This plate closes a joint motor's rear and carries the electronics. Zero is the housing's rear face, forward positive; sizes in mm.

Housing: a pocket 3.7 deep, 86.6 across, with eight radial slots 9.5 wide and 3.5 deep at 22.5° + 45° steps, each with an M3 thread on a 92 circle. The corners between pocket and slots are rounded to 2.3.

In front: windings, 81 across, from +1.8; a spinning nose, 35 across, on the axis. The motor's plug, an arc 7 wide and 63° long on a 54 circle about 177°, passes through; its arm lies in front of the plate, from +1.5, and runs out to 68.2 across.

Behind: a 66 board with its front face at −5 and M2 holes on a 60 circle at 115°, 222°, 8.5° and 261.5°. The last two also carry a second board, its front at −1. A soft pad pushes the first board forward around 177°.

The cover, 71 across, ends at −4 in a recess 69 wide, 1 deep; its M2.5 screws stand on a 63.5 circle at 28°, 135° and 242°.

1,000 yearly.

Between the windings at +1.8 and the second board at −1 there are 2.8 mm. A web 1.8 thick fills the middle of that and leaves 0.5 to each side. Under the plug's arm, at +1.5, only 0.2 is left, between parts that both stand still. A thin plate with so many heights on both faces suits 6061-T6, turned from a sawn disc and milled from each side.

The rim is 86.3 across and drops into the pocket. Eight tabs, 9.3 wide and 3.5 thick, fill the slots and take countersunk M3 screws, so no head stands out behind them.

A 36 hole clears the spinning nose by 0.5, and a curved window gives the plug 0.5 all round.

Behind the web, a skirt with a 67 room surrounds the second board and ends in a 68.97 spigot for the cover. Three 7.5 bosses take the cover's screws and two of 5 take the board's. Two more at 165° and 189° back the board against the pad. Two low pads, threaded through, carry the board stack.

The part in CadQuery (millimetres):

```python
"""Rear plate. Here z = 0 lies 12.5 behind the housing's rear face, which is the brief's zero; forward is +z."""

import math
import cadquery as cq

SLIP = 0.03  # a pilot's play, taken off the shaft
LOOSE = 0.2  # the play between milled faces that locate nothing
EDGE = 0.2  # a broken edge
LEAD = 0.4  # a lead-in
CLEAR = {2: 2.2, 2.5: 2.7, 3: 3.4, 4: 4.3}  # clearance holes by thread
PITCH = {2: 0.4, 2.5: 0.45, 3: 0.5, 4: 0.7}
FLANGE_D = 100
Z_REAR = 12.5  # rear flange face
Z_FRONT = 65  # a height well beyond the plate
NOTCHES = 8
MOUNT_CIRCLE = 92
SINK_D = {2.5: 5.7, 3: 6.8}  # the countersinks of ISO 10642 screws
TAB_W, TAB_T, TAB_ANGLE, TAB_TIP_D, TAB_ROOT_R, TAB_TIP_R = 9.5, 3.5, 22.5, 99.6, 2, 1
PLATE_D = 86.3
WINDING_ROOM_D = 83
MOTOR_ANGLE, PHASE_SPREAD = 177, 24  # the middle of the motor's plug, and the angle between its phases' pins
PLUG_CIRCLE, PLUG_W, PLUG_SPAN, PLUG_ROOM = 54, 7, 63, 0.5  # the plug is moulded on the winding's leads
COVER_D = 71
Z_COVER = 8.5
COVER_ROOM_D = 67
RABBET_D = 69
Z_CEILING, Z_PLATE_FLOOR, PLATE_HOLE = 12, 13.8, 36
COVER_CIRCLE = 63.5
COVER_ANGLES = (28, 135, 242)
COVER_BOSS_D, BOARD_BOSS_D, BOSS_BLEND, COVER_THREAD, BOARD_THREAD = 7.5, 5, 1.6, 5, 5
Z_BOARD = 5.9
BOARD_T = 1.6
Z_BOARD_TOP = Z_BOARD + BOARD_T
BOARD_CIRCLE, BOSS_ANGLES, SPACER_ANGLES = 60, (115, 222), (8.5, 261.5)
REST_CIRCLE, REST_ANGLES = 68, [MOTOR_ANGLE + side * PHASE_SPREAD / 2 for side in (-1, 1)]  # the rests back the board against the thermal pad
SPACER_H = 3
Z_BUS_BOARD = Z_BOARD_TOP + SPACER_H
BUS_BOARD_T = 1
Z_PAD = Z_BUS_BOARD + BUS_BOARD_T
CORNER_R = 1.6  # of pockets


def polar(radius, angle):
    return radius * math.cos(math.radians(angle)), radius * math.sin(math.radians(angle))


def on_circle(diameter, angles):
    """Places on a circle."""
    return [polar(diameter / 2, a) for a in angles]


def corners_at(body, radius):
    """The upright edges at a radius, without the seam on the x axis."""
    return body.edges("|Z").filter(
        lambda e: abs(math.hypot(e.Center().x, e.Center().y) - radius) < 1e-4 and abs(e.Center().y) > 1e-3)


def tabbed(diameter, width, tip, root, height):
    """The rear plate's outline with its tabs."""
    body = (
        cq.Workplane("XY")
        .polarArray(tip / 2, TAB_ANGLE, 360, NOTCHES)
        .rect(20, width)
        .extrude(height)
        .intersect(cq.Workplane("XY").circle(tip / 2).extrude(height))
        .union(cq.Workplane("XY").circle(diameter / 2).extrude(height))
    )
    body = corners_at(body, diameter / 2).fillet(root)
    return corners_at(body, tip / 2).fillet(TAB_TIP_R)


def room(diameter, bosses, height, blend=BOSS_BLEND):
    """A round room less the bosses (circle, angles, diameter) that stand out from its wall."""
    body = cq.Workplane("XY").circle(diameter / 2).extrude(height)
    for circle, angles, size in bosses:
        if circle + size < diameter:
            boss = cq.Workplane("XY").center((circle + size) / 2, 0).slot2D(2 * size, size).extrude(height)
        else:
            boss = cq.Workplane("XY").center(circle / 2, 0).circle(size / 2).extrude(height)
        for angle in angles:
            body = body.cut(boss.rotate((0, 0, 0), (0, 0, 1), angle))
    return corners_at(body, diameter / 2).fillet(blend)


COVER_BOSSES = (COVER_CIRCLE, COVER_ANGLES, COVER_BOSS_D)
BOARD_BOSSES = (BOARD_CIRCLE, BOSS_ANGLES, BOARD_BOSS_D)
BOARD_RESTS = (REST_CIRCLE, REST_ANGLES, BOARD_BOSS_D)
SPACER_PADS = (BOARD_CIRCLE, SPACER_ANGLES, BOARD_BOSS_D)


def plug(height, play=0):
    """The motor plug's boss; with play, its window in the rear plate."""
    half, width = PLUG_SPAN / 2 + math.degrees(2 * play / PLUG_CIRCLE), PLUG_W + 2 * play
    inner, outer = (PLUG_CIRCLE - width) / 2, (PLUG_CIRCLE + width) / 2
    start, end = MOTOR_ANGLE - half, MOTOR_ANGLE + half
    return (
        cq.Workplane("XY")
        .moveTo(*polar(inner, start))
        .lineTo(*polar(outer, start))
        .threePointArc(polar(outer, MOTOR_ANGLE), polar(outer, end))
        .lineTo(*polar(inner, end))
        .threePointArc(polar(inner, MOTOR_ANGLE), polar(inner, start))
        .close()
        .extrude(height)
        .edges("|Z")
        .fillet(CORNER_R + play)
    )


top = Z_REAR + TAB_T
rabbet_r = (RABBET_D - SLIP) / 2
plate = (
    cq.Workplane("XZ")
    .polyline([
        (PLATE_HOLE / 2, Z_BOARD_TOP),
        (rabbet_r - EDGE, Z_BOARD_TOP),
        (rabbet_r, Z_BOARD_TOP + EDGE),
        (rabbet_r, Z_COVER),
        (COVER_D / 2, Z_COVER),
        (COVER_D / 2, Z_REAR),
        (FLANGE_D / 2, Z_REAR),
        (FLANGE_D / 2, top),
        (WINDING_ROOM_D / 2 + EDGE, top),
        (WINDING_ROOM_D / 2, top - EDGE),
        (WINDING_ROOM_D / 2, Z_PLATE_FLOOR),
        (PLATE_HOLE / 2 + LEAD, Z_PLATE_FLOOR),
        (PLATE_HOLE / 2, Z_PLATE_FLOOR - LEAD),
    ])
    .close()
    .revolve(360, (0, 0, 0), (0, 1, 0))
    .intersect(tabbed(PLATE_D, TAB_W - LOOSE, TAB_TIP_D, TAB_ROOT_R + 0.1, Z_FRONT))
    .cut(plug(Z_PLATE_FLOOR, PLUG_ROOM))
    .cut(room(COVER_ROOM_D, [COVER_BOSSES, BOARD_BOSSES, BOARD_RESTS], Z_PAD))
    .cut(room(COVER_ROOM_D, [COVER_BOSSES, BOARD_BOSSES, BOARD_RESTS, SPACER_PADS], Z_CEILING))
)

# the mounting screws' heads sink into the tabs' rear face
rear_face = cq.Plane(origin=(0, 0, Z_REAR), xDir=(1, 0, 0), normal=(0, 0, -1))
plate = (
    plate.copyWorkplane(cq.Workplane(rear_face))
    .polarArray(MOUNT_CIRCLE / 2, TAB_ANGLE, 360, NOTCHES)
    .cskHole(CLEAR[3], SINK_D[3], 90, depth=TAB_T + 1)
)

for circle, angles, size, depth in ((COVER_CIRCLE, COVER_ANGLES, 2.5, COVER_THREAD), (BOARD_CIRCLE, BOSS_ANGLES, 2, BOARD_THREAD)):
    places = cq.Workplane("XY", origin=(0, 0, Z_BOARD_TOP)).pushPoints(on_circle(circle, angles))
    plate = plate.cut(places.circle(size / 2).extrude(depth))
    places = cq.Workplane("XY", origin=(0, 0, Z_BOARD_TOP)).pushPoints(on_circle(circle, angles))
    plate = plate.cut(places.circle((size - PITCH[size]) / 2).extrude(depth + 1.5 * PITCH[size]))

plate = plate.cut(
    cq.Workplane("XY").pushPoints(on_circle(BOARD_CIRCLE, SPACER_ANGLES)).circle(2 / 2).extrude(Z_FRONT)
)

result = plate
```
